- Corner wall of an outdoor generator house without a frame, from the air-inlet end to the first doorway.
- Datum: x from the end's outer face, y inward from the side's outer face, z from the ground under the 80 mm shipping blocks. They come off on site, so the pad then lies at z 80.
- Foot: tank flange at z 725, M8 bolts at x 110 and 575, y 42.
- Doorway: starts at x 685. A 30 kg door hangs on M4 screws at y 18, z 870 ± 35 and 2210 ± 35, pulling 30 × 9.81 × 460 / 1340 = 101 N. Its 24 mm seal lies at y 40. Header screws: y 21, z 2450 and 2820.
- End: hood screws at y 19, z 938 to 2960; sill, screen and gable screws at y 57, z 770 to 2790. The hood's side stands between them. The highest hood screw threads into the gable, behind the flange.
- Roof screws: z 2912, x 105, 325 and 545.
- Door hook at x 171, z 1540. Stop button, 22.5 mm, at x 215, z 2388.
- Welders are scarce.
- 400 a year.

With no frame behind it, the wall has to be its own post at both edges. I laser-cut it from 2 mm DC01, fold all edges and powder coat it. The foot and the top return stop short of the upright folds, so no corner is welded.

- At the inlet end a 70 mm flange turns inward. That width takes two rows of screws, hood outside and screens inside, with the hood's side between them. The flange runs up to z 2978, past the wall's top at 2930, to reach the hood's highest screw.
- At the doorway the sheet turns in by 40 mm and then 32 mm along. The first fold carries hinges and header, the second gives the 24 mm seal a flat seat. Together they stiffen the edge that bears the door.
- The foot is 60 mm deep, for bolts at y 42. 
- Except at the hood's highest point, hood, roof and header screws form their own threads in 6.4 mm holes.
- I leave the brief's hole for the stop button out of this wall. At z 2388 the button would be out of reach: 2388 - 80 = 2308 mm above the pad, 608 mm over the 1.7 m limit for an emergency stop worked by hand (ISO 13850). It can't simply come down, because the open door lies over this wall up to z 2335. I ask the designer of the post between the second and third doorways to cut the 22.5 mm hole there, at x 2748, z 1680, 1600 above the pad, and the wiring's designer for a longer cable. No open door covers that post.

The part in build123d (millimetres):

```python
"""Near inlet panel."""

from math import hypot, sqrt
from build123d import *

def about(middle, size):
    return middle - size / 2, middle + size / 2


def row(middle, pitch, count):
    return [middle + pitch * (i - (count - 1) / 2) for i in range(count)]


def grid(us, vs):
    return [(u, v) for u in us for v in vs]


X, Y, Z = Vector(1, 0, 0), Vector(0, 1, 0), Vector(0, 0, 1)
SHEET, RELIEF = 2, 4.5  # 14 gauge; a flange stops this far short of a corner
BEND = {2: 2, 3: 3, 4: 4, 5: 5, 6: 8, 12: 20}  # thickness: inside radius
LONG_BEND = 3  # inside radius of the full-length folds in walls and roof
CLEAR = {4: 4.5, 4.8: 5.5, 5: 5.5, 6: 6.6, 6.3: 7, 8: 9, 10: 11, 12: 13.5, 16: 17.5, 20: 22}
PILOT = {4.8: 3.8, 6.3: 5, 8: 6.4}  # for thread-forming screws
RIVET_HOLE = 5
LENGTH = 4330
TANK_Z = (80, 725)
WALL_Z, WALL_FOOT, WALL_RETURN, CORNER_FLANGE = (TANK_Z[1], 2930), 60, 38, 70
BAY_W, POST_W = 934, 130
BAY_X = row(2216, BAY_W + POST_W, 3)
POST_X = [x + (BAY_W + POST_W) / 2 for x in BAY_X[:2]]
INLET_PANEL, OUTLET_PANEL = (0, BAY_X[0] - BAY_W / 2), (BAY_X[2] + BAY_W / 2, LENGTH)
JAMB = 40
LIP = 32
DOOR_H = 1590
DOOR_Z = 1540
DOOR_GAP = 5
HEADER_Z = DOOR_Z + DOOR_H / 2 + DOOR_GAP
HINGE_Z = about(0, 1340)
HINGE_OUT = 8
HOOK_L = 95
HOOK_PIVOT = (-9, 5)
HINGE_PITCH, HOOK_REACH = BAY_W + POST_W, HOOK_L - HOOK_PIVOT[0] - HINGE_OUT
RETAINER_R = (HINGE_PITCH**2 - HOOK_REACH**2) / (2 * HINGE_PITCH)  # on every door, from its hinge: a raised hook's bar and its keeper swing on one circle
WALL_HOOK_R, KEEPER_R = sqrt(RETAINER_R**2 - HOOK_REACH**2), hypot(RETAINER_R, HOOK_REACH)
HEADER_SCREW_X = row(0, 367, 3)
ROOF_SCREW_Z = 2912
PANEL_SCREW_X = (*row(325, 220, 3), *row(4045, 224, 3), 4492)
HOOD_SCREW_Z, HOOD_EAR_Z, HOOD_EAR_TOP = (*row(1808, 290, 7), 2860), 2960, 2978
SILL_TOP = 915
SCREEN_TOP = 2560
CUT = Mode.SUBTRACT


def oblong(us, vs, radius=0):
    return [(us[0], vs[0], radius), (us[1], vs[0], radius), (us[1], vs[1], radius), (us[0], vs[1], radius)]


def across(axis, at=0):
    """The sketch plane square to an axis. Its points are (y, z) for X, (x, z) for Y and (x, y) for Z."""
    return Plane.YZ.offset(at) if axis == X else Plane.XZ.offset(-at) if axis == Y else Plane.XY.offset(at)


def outline(corners):
    """A polygon; a third number rounds that corner."""
    with BuildSketch() as sketch:
        Polygon(*[corner[:2] for corner in corners], align=None)
        for u, v, radius in (corner for corner in corners if len(corner) > 2 and corner[2]):
            fillet(sketch.vertices().sort_by_distance((u, v, 0))[0], radius)
    return sketch.sketch


def prism(axis, span, corners, mode=Mode.ADD, spots=((0, 0),)):
    section = outline(corners).face()
    extrude([across(axis, span[0]) * Pos(*spot) * section for spot in spots], amount=span[1] - span[0], dir=axis, mode=mode)


def block(xs, ys, zs, radius=0, mode=Mode.ADD):
    prism(Z, zs, oblong(xs, ys, radius), mode)


def rounds(axis, diameter, span, spots=((0, 0),), bore=0, mode=Mode.ADD):
    with BuildSketch(across(axis, span[0])) as sketch:
        with Locations(*spots):
            Circle(diameter / 2)
            if bore:
                Circle(bore / 2, mode=CUT)
    extrude(sketch.sketch, amount=span[1] - span[0], dir=axis, mode=mode)


def beside(path, distance):
    """The parallel of a path, on its left."""
    points = [Vector(*corner[:2]) for corner in path]
    normals = [Z.cross(b - a).normalized() for a, b in zip(points, points[1:])]
    return [tuple(point + (m + n) * distance / (1 + m.dot(n)))[:2] for point, m, n in zip(points, normals[:1] + normals, normals + normals[-1:])]


def fold(axis, span, path, t=SHEET, bend=0):
    """A folded strip. The metal lies on the left of the path; a third number is that bend's inside radius."""
    face, back = [corner[:2] for corner in path], beside(path, t)
    for i in range(1, len(path) - 1):
        a, b, c = (Vector(*corner[:2]) for corner in path[i - 1 : i + 2])
        radius, outside = path[i][2] if len(path[i]) > 2 else bend or BEND[t], (b - a).cross(c - b).Z > 0
        face[i], back[i] = (*face[i], radius + t * outside), (*back[i], radius + t * (not outside))
    prism(axis, span, face + back[::-1])


def inset(span, margin=RELIEF):
    return span[0] + margin, span[1] - margin


def seat(point, way):
    """Where a head bears; its z points out of the work."""
    return Plane(point, z_dir=way).location


def seats(way, at, spots):
    axis = Vector(*map(abs, way))
    return [seat(across(axis, at).from_local_coords(spot), way) for spot in spots]


def on(places, spots, lift=0):
    return [place * spot * Pos(0, 0, lift) for place in places for spot in spots]


def drill(spots, diameter, depth=8, point=False):
    """Holes from their seats down; a blind one ends in the drill's point."""
    radius = diameter / 2
    section = Plane.XZ * outline([(0, 0), (radius, 0), (radius, -depth), (0, -depth - 0.6 * radius * point)]).face()
    bit = Solid.revolve(section, 360, Axis.Z)
    add([spot * bit for spot in spots], mode=CUT)


WALL_BOLTS = seats(Z, WALL_Z[0] + SHEET, grid((*inset(INLET_PANEL, 110), *POST_X, *inset(OUTLET_PANEL, 110)), [42]) + grid(BAY_X, [18]))
ROOF_SCREWS = seats(-Y, -SHEET, grid((*PANEL_SCREW_X, *POST_X, *(bay + x for bay in BAY_X for x in HEADER_SCREW_X)), [ROOF_SCREW_Z]))
HEADER_SPOTS = grid([21], (HEADER_Z + 110, WALL_Z[1] - 110))
HINGE_SPOTS = grid([18], about(0, 70))
RETAINER_RIVETS = seats(-Y, -SHEET, grid(about(0, 26), about(0, 58)))
WALL_RETAINER_X = (INLET_PANEL[1] + DOOR_GAP - WALL_HOOK_R, OUTLET_PANEL[0] - DOOR_GAP + KEEPER_R)
HOOD_SCREWS, HOOD_EAR_SCREWS = (seats(-X, -SHEET, grid([19], heights)) for heights in (HOOD_SCREW_Z, [HOOD_EAR_Z]))
END_SCREW_Z = {"sill": (770, 870), "screen": row((SILL_TOP + SCREEN_TOP) / 2, 490, 4), "gable": (2620, 2790)}
END_SCREWS = {name: seats(-X, 0, grid([CORNER_FLANGE - 13], heights)) for name, heights in END_SCREW_Z.items()}


def wall_sheet(span, section, jambs):
    """A full-height sheet with foot and top return. Each jamb is drilled for header and hinges."""
    fold(Z, inset(WALL_Z), section, bend=LONG_BEND)
    fold(X, inset(span, RELIEF + 1), [(WALL_RETURN, WALL_Z[1]), (0, WALL_Z[1]), (0, WALL_Z[0]), (WALL_FOOT, WALL_Z[0])])
    for x in jambs:
        rounds(X, PILOT[8], about(x, 2 * SHEET), HEADER_SPOTS, mode=CUT)
        rounds(X, CLEAR[4], about(x, 2 * SHEET), [(y, DOOR_Z + hinge + z) for hinge in HINGE_Z for y, z in HINGE_SPOTS], mode=CUT)


def jamb(x, way):
    return [(x, 0), (x, JAMB), (x + way * LIP, JAMB)][::way]


with BuildPart() as panel:
    wall_sheet(INLET_PANEL, [(0, CORNER_FLANGE), (0, 0), *jamb(INLET_PANEL[1], 1)], INLET_PANEL[1:])
    block((0, SHEET), (8, CORNER_FLANGE), (WALL_Z[1] - RELIEF, HOOD_EAR_TOP))
    drill(WALL_BOLTS + HOOD_EAR_SCREWS, CLEAR[8])
    drill(ROOF_SCREWS + HOOD_SCREWS, PILOT[8])
    drill(sum(END_SCREWS.values(), []), CLEAR[6.3])
    drill(on([Pos(WALL_RETAINER_X[0], 0, DOOR_Z)], RETAINER_RIVETS), RIVET_HOLE)

result = panel.part
```
